The inner pane of our vacuum oven's door is toughened glass, 350 x 338 x 15 mm, and weighs 4.4 kg. Steel holders grip it along the top and bottom edges. We need the soft layer between glass and steel, one length for each of the two edges: 800 a year.

Sizes are from the glass's edge and from its face on the chamber's side. The holder is 290 mm long. Its back lies 1.5 mm beyond the edge, and its outer leg 16.5 mm from the chamber-side face, with an inside bend of 1.5 mm radius between them. A flat steel strip closes the holder on the chamber's side, 3 mm from the glass. Leg and strip both lap 8 mm over the glass.

Springs push each holder toward the chamber with 72 N, through its outer leg. The glass must not rattle, although its thickness may be 0.5 mm under size. It reaches 200 °C. The edges lie outside the vacuum seal.

Steel must not touch toughened glass at its edge, and the layer between them sees 200 °C. Silicone stands that. The section is the same all along, so it is extruded and cut to 290 mm, the holder's length.

It is a U that laps 8 mm over both faces. Its groove is 14.6 mm wide, so it grips the 15 mm glass and stays on while the holder is fitted. Glass 0.5 mm thin leaves it 0.1 mm loose; there it is held by hand until the holder is on. The back is 1.5 mm thick, and its outer corners are rounded by 1.5 mm to lie in the holder's bend.

The springs' force goes through the outer leg, which is 1.7 mm thick: 72 / (290 × 8) = 0.03 MPa, very little for silicone.

On the chamber's side the leg is 1.4 mm thick and has a narrow rib 2.4 mm high. Legs, rib and glass add up to 20.5 mm in a space of 19.5 mm, so the strip squeezes the silicone by 1 mm, mostly in the rib. With glass 0.5 mm thin, half of that remains and nothing rattles.

CAD program (OpenSCAD, mm):

```openscad
// Glass edging. A silicone U on the glass's edge, which is y = 0; the glass's inner face is z = 0.

$fn = 96;

SHEET = 1.5;
GLASS_T = 15;
GLASS_LAP = 8;
EDGING_T = 1.5;
HOLDER_L = 290;
// on the chamber's side a rib takes up the scatter of glass and holder
EDGING_GAP = 3;
EDGING_LEG = 1.2;
EDGING_RIB = [1.8, 0.8];  // root, tip
EDGING_NIP = 0.6;
eps = 0.01;

// A rectangle between limits.
module patch(x0, x1, y0, y1) {
    translate([x0, y0]) square([x1 - x0, y1 - y0]);
}

root = EDGING_RIB[0];
tip = EDGING_RIB[1];
middle = -GLASS_LAP / 2;
crest = -EDGING_GAP - EDGING_NIP;

module section() {
    difference() {
        hull() {
            patch(-GLASS_LAP, EDGING_T - SHEET, -EDGING_LEG, GLASS_T + EDGING_T);
            for (y = [-EDGING_LEG + SHEET, GLASS_T + EDGING_T - SHEET])
                translate([EDGING_T - SHEET, y]) circle(r = SHEET);
        }
        patch(-GLASS_LAP - eps, 0, 0.2, GLASS_T - 0.2);  // drawn free: it grips the glass
    }
    // the strip squeezes this rib
    polygon([
        [middle - tip / 2, crest],
        [middle + tip / 2, crest],
        [middle + root / 2, -EDGING_LEG],
        [middle + root / 2, -EDGING_LEG / 2],
        [middle - root / 2, -EDGING_LEG / 2],
        [middle - root / 2, -EDGING_LEG]
    ]);
}

rotate([90, 0, 90])
    linear_extrude(height = HOLDER_L, center = true)
        section();
```
